This part carries a microtome's specimen cylinder up and down 59 mm at down to −35 °C, once per turn of a crank; 400 a year. In mm from the cylinder's axis in the crankshaft's plane (x back, y left, z up), two 80 mm guide rails lie at y 24, inner edges at x ±21, M4 screws at x ±26, z ±20; bushes 34 × 20 sit at x −34 and 2, and from above come a 5 mm key pin at x −16 and 4 mm sensors at x 15 and 40. The crank's sliding block, 20 × 15.96 × 10.6, runs ±29.5 along x at z −20 from y −21.2 outward, pushing with up to 136 N; a feed unit takes M4 screws at x 45 (y/z −10/−26.5 and 10/26.5), a thin cover M3 at x −45, z ±32, and the blade cuts with 30 N at x −155.

Guides, cylinder and crank must stay true to one another, so a single block carries them all. It is milled from aluminium, because the drive lifts it at every turn.

The rails lie in 6 mm steps on either side of a 42 mm ridge, whose flanks hold them parallel. These flanks back 74 mm of each rail against the cut's 30 × 155 = 4,650 N·mm. One 34 mm bore runs right through, so both bushes line up.

The crank's block sweeps 2 × (29.5 + 10) = 79 mm, and its slot runs the full 90 mm length. At 16 mm high, the slot leaves 0.04 mm of play. Its 8 mm lips see about 136 × 5 / (20 × 8² / 6) = 3 MPa, and 7 mm of metal remains between slot and bore. The upper right corner is cut away to save weight, still leaving 8 mm round the bore.

The part in OpenSCAD (millimetres):

```openscad
/* Carriage. The origin lies on the cylinder's axis, 67 mm ahead of the crankshaft's plane: x here is the brief's x plus 67. */

$fn = 96;
eps = 0.01;

BOTH = [-1, 1];
PITCH = [[3, 0.5], [4, 0.7]];
REAMED = 4.98;  // undersize reamer, for a pressed 5 mm dowel

FEED = 25;
CYLINDER_END = 107;
END_SWITCHES = [for (x = [0, FEED]) [CYLINDER_END - x, 0, 15.5]];  // they see the cylinder's rear end, 1 mm before each stop
CRANK_X = 67;
YOKE_Z = -20;
CARRIAGE_X = [22, 112];
KEY_X = 51;
RAIL_X = 32;
RAIL_Y = 30;
RAIL_W = 11;
SEAT_Y = 24;
MOVING_HOLES = [for (z = [-20, 20]) [6, z]];  // x inward from RAIL_X, the guide's roller line; z
FEED_SCREWS = [for (s = BOTH) [s * 10, s * 26.5]];  // y, z
SHUTTER_Z = 32;

front = CARRIAGE_X[0];
back = CARRIAGE_X[1];

// A hole down from the origin, open at the top.
module hole(d, depth) {
    translate([0, 0, -depth]) cylinder(d = d, h = depth + eps);
}

// Blind thread, with the core hole three pitches deeper.
module tapped(d, depth) {
    pitch = lookup(d, PITCH);
    hole(d, depth);
    hole(d - pitch, depth + 3 * pitch);
}

module body() {
    translate([front, 0, 0])
        rotate([90, 0, 90])
            linear_extrude(back - front)
                offset(r = 1) offset(delta = -1)
                    polygon([[-31, -36], [RAIL_Y, -36], [RAIL_Y, 38], [-8, 38], [-31, -4]]);
}

// the rails' seats
module rail_seats() {
    seat = CRANK_X - RAIL_X + RAIL_W - front;
    for (x = [front - eps, back - seat])
        translate([x, SEAT_Y, -40])
            cube([seat + eps, RAIL_Y - SEAT_Y + eps, 80]);
}

difference() {
    body();
    rail_seats();

    for (p = END_SWITCHES)
        translate(p) cylinder(d = 4.1, h = 25);

    // yoke's groove
    translate([front - eps, -31 - eps, YOKE_Z - 8])
        cube([back - front + 2 * eps, 10 + eps, 16]);

    // cylinder's bore
    translate([front - eps, 0, 0])
        rotate([0, 90, 0])
            cylinder(d = 34, h = back - front + 2 * eps);

    // key's dowel
    translate([KEY_X, 0, 0]) cylinder(d = REAMED, h = 40);

    // rail screws
    for (s = BOTH, q = MOVING_HOLES)
        translate([CRANK_X + s * (RAIL_X - q[0]), SEAT_Y, q[1]])
            rotate([-90, 0, 0]) tapped(4, 8);

    for (q = FEED_SCREWS)
        translate([back, q[0], q[1]])
            rotate([0, 90, 0]) tapped(4, 12);

    // shutter screws
    for (s = BOTH)
        translate([front, 0, s * SHUTTER_Z])
            rotate([0, -90, 0]) tapped(3, 7);
}
```
